- Turns air pressure into thrust on a 6 mm rod inside a 12 mm bore, and carries the magnet that position switches sense.
- Datum: the middle between two clips on the rod, whose inner faces are at ±7 mm. The clips are 11 mm across.
- A ring magnet, 11.5 × 8 × 3 mm, sits at the middle. A wear ring with an 8 mm bore, 5.5 mm long, fills the space from the magnet to one clip and keeps the piston off the bore.
- Seals: O-ring 9 × 1.5 to the bore and 6 × 1 to the rod.
- The full bore ends 11.95 mm from the cylinder's middle, and the piston travels 7 mm each way. The bore seal must never leave it.
- 7 bar from either side, 59 N.
- Clean, dry air; 800 a year.

Magnet and wear ring need a common seat, so the piston is a 7.96 mm hub, 14 mm long, with an 11.8 mm head over the 5.5 mm that they leave free. The clips trap the stack, and nothing is glued. All of it is round, so it is turned from bar. I choose aluminium because it is non-magnetic and doesn't shunt the magnet's field.

The outer groove is 2 mm wide with a 9.4 mm floor, which squeezes the 1.5 mm cord by 13%, light enough for a sliding ring. The rod's O-ring sits in a groove directly inside it, and 0.9 mm of metal remains between the two.

Both grooves are centred 3.75 mm from the middle. With the ring pushed to the far side of its groove, the cord reaches 4.75 mm, so at full travel it is at 11.75 mm, still inside the 11.95 mm of full bore. The bore through the hub is 6.1 mm, loose on the rod, since the wear ring does the centring.

CAD program (build123d, mm):

```python
"""Piston."""

from build123d import *

BORE = 12
ROD = 6
PISTON_D, PISTON_L, PISTON_BORE, PISTON_HUB = 11.8, 14, 6.1, 8
MAGNET_L = 3
LAND_L = (PISTON_L - MAGNET_L) / 2  # piston head and wear ring
PISTON_RING_Z = -3.75  # both seals, from the middle: the outer one stays in the full bore over the 7 mm of travel each way
BIG_SLOT = 2
BIG_DEPTH = 1.3
SMALL_SLOT = 1.5
SMALL_DEPTH = 0.8
RUN = 0.04  # play of a turned piece in its seat
LOW = (Align.CENTER, Align.CENTER, Align.MIN)


def ring_groove(z, width, inner, outer):
    """A turned groove about Z, between two diameters, with its middle at z."""
    with BuildSketch(Plane.XZ) as section:
        with Locations(((inner + outer) / 4, z)):
            Rectangle((outer - inner) / 2, width)
    revolve(section.sketch, Axis.Z, mode=Mode.SUBTRACT)


def rims(part, axis):
    """All edges of the two faces at the ends of an axis."""
    faces = part.faces().sort_by(axis)
    return faces[0].edges() + faces[-1].edges()


with BuildPart() as piston:
    with Locations((0, 0, -PISTON_L / 2)):
        Cylinder(PISTON_D / 2, LAND_L, align=LOW)
        Cylinder((PISTON_HUB - RUN) / 2, PISTON_L, align=LOW)
    Hole(PISTON_BORE / 2)
    chamfer(rims(piston, Axis.Z), 0.2)
    ring_groove(PISTON_RING_Z, BIG_SLOT, BORE - 2 * BIG_DEPTH, BORE)
    ring_groove(PISTON_RING_Z, SMALL_SLOT, ROD, ROD + 2 * SMALL_DEPTH)

result = piston.part
```
